- Holds a suction cup out to the side of a robot's quill, so that the cup can reach under an optical head.
- Datum: the quill's axis, x toward the cup.
- Quill: 16 mm h7, with a flat 1 mm deep on its +y side. The flat is the arm's zero of rotation, and the cup must point square to its normal. A collar of 30 mm lies on top of the bar.
- Cup holder: M10x1 stem with a nut above and below, at x 193.
- Vacuum filter: M5 foot, 7 mm long, screwed in from above at x 141.
- Loads: 6 N downward at the cup in a hard lift; 5.2 N m about the quill at peak.
- It can be taken off and put back without losing its angle. Handled by operators; 40 a year.

A long lever on a fast wrist should be light and stiff, so I mill it from 6061-T6 flat bar. The section is 20 x 10 mm. With 6 N at the cup the moment near the quill is about 1.1 N m, or 3 MPa, and the cup sinks about 0.1 mm.

Round the 16 mm bore the bar widens to 26 mm. A 2 mm slit runs from the bore out through the tail, and an M4 screw across it clamps the quill. Friction alone wouldn't restore the angle, so a second M4 thread, on +y, takes a set screw that bears on the quill's flat. It is tightened first and squares the bar; then the clamp takes the torque, 650 N at the quill's surface.

The cup's stem passes a 10.5 mm hole in a tip thinned to 6 mm. The filter screws into an M5 thread that runs right through. Tumbling takes the edges off for the operators' hands.

The part in build123d (millimetres):

```python
"""Tool bar."""

from math import copysign, hypot
from build123d import *

ADD = Mode.ADD
CUT = Mode.SUBTRACT
CENTRE = [(0, 0)]
CLEARANCE = {3: 3.4, 4: 4.5, 5: 5.5, 6: 6.6, 8: 9}  # ISO 273 medium
LEAD_IN = 0.5
WAYS = {"+x": (1, 0, 0), "-x": (-1, 0, 0), "+y": (0, 1, 0), "-y": (0, -1, 0), "+z": (0, 0, 1), "-z": (0, 0, -1)}


def level(axis, at):
    """The sketch plane across an axis; its two coordinates are the other two, in the order x, y, z."""
    return {"x": Plane.YZ.offset(at), "y": Plane.XZ.offset(-at), "z": Plane.XY.offset(at)}[axis]


def point(spot, at, axis="z"):
    return level(axis, at).from_local_coords(tuple(spot))


def pair(half, middle=0):
    return (middle - half, middle + half)


def oblong(u0, u1, v0, v1, radius=0):
    with BuildSketch() as sketch:
        with Locations(((u0 + u1) / 2, (v0 + v1) / 2)):
            if radius:
                RectangleRounded(abs(u1 - u0), abs(v1 - v0), radius)
            else:
                Rectangle(abs(u1 - u0), abs(v1 - v0))
    return sketch.sketch


def discs(diameter, spots=CENTRE):
    with BuildSketch() as sketch:
        with Locations(*spots):
            Circle(diameter / 2)
    return sketch.sketch


def prism(sketch, start, end, axis="z", mode=ADD, taper=0):
    """Extrudes a sketch along an axis, from one coordinate to another."""
    extrude(level(axis, start) * sketch, abs(end - start), dir=WAYS[("+" if end > start else "-") + axis], taper=taper, mode=mode)


def block(x0, x1, y0, y1, z0, z1, radius=0, mode=ADD):
    prism(oblong(x0, x1, y0, y1, radius), z0, z1, mode=mode)


def drum(diameter, start, end, spots=CENTRE, axis="z", mode=ADD):
    prism(discs(diameter, spots), start, end, axis, mode)


def holes(diameter, start, end, spots=CENTRE, axis="z"):
    drum(diameter, start, end, spots, axis, CUT)


def cones(d_start, d_end, start, end, spots=CENTRE, axis="z", mode=ADD):
    way = WAYS[("+" if end > start else "-") + axis]
    add([Solid.make_cone(d_start / 2, d_end / 2, abs(end - start), Plane(point(s, start, axis), z_dir=way)) for s in spots], mode=mode)


def seat(diameter, face, end, spots=CENTRE, axis="z"):
    """A fitted bore with its lead-in."""
    holes(diameter, face, end, spots, axis)
    cones(diameter + 2 * LEAD_IN, diameter, face, face + copysign(LEAD_IN, end - face), spots, axis, CUT)


TOOL_OFFSET = 193
QUILL_D = 16
BAR_T, BAR_WIDTH, BAR_TIP_T, BAR_TIP_FROM, BAR_TAIL, BAR_SLIT = 10, 20, 6, 175, -22, 2
BAR_TIP = TOOL_OFFSET + 13
BAR_HUB = 26
BAR_SCREW, CUP_AT, FILTER_AT = [(-15, BAR_T / 2)], (TOOL_OFFSET, 0), (141, 0)
BAR_SET_SCREW = [(0, BAR_T / 2)]


def tool_bar_plan():
    with BuildSketch() as plan:
        add(oblong(BAR_TAIL, BAR_TIP, *pair(BAR_WIDTH / 2), 4))
        Circle(BAR_HUB / 2)
        fillet([v for v in plan.vertices() if abs(hypot(v.X, v.Y) - BAR_HUB / 2) < 0.01 and abs(abs(v.Y) - BAR_WIDTH / 2) < 0.01], 5)
    return plan.sketch


with BuildPart() as part:
    prism(tool_bar_plan(), 0, BAR_T)
    block(BAR_TIP_FROM, BAR_TIP, *pair(BAR_WIDTH), BAR_TIP_T, BAR_T, mode=CUT)
    seat(QUILL_D, BAR_T, 0)
    block(BAR_TAIL, 0, *pair(BAR_SLIT / 2), 0, BAR_T, mode=CUT)
    holes(CLEARANCE[4], BAR_WIDTH / 2, 0, BAR_SCREW, "y")
    holes(4, 0, -BAR_WIDTH / 2, BAR_SCREW, "y")
    holes(4, 0, BAR_HUB / 2, BAR_SET_SCREW, "y")
    holes(10.5, 0, BAR_T, [CUP_AT])
    holes(5, 0, BAR_T, [FILTER_AT])

result = part.part
```
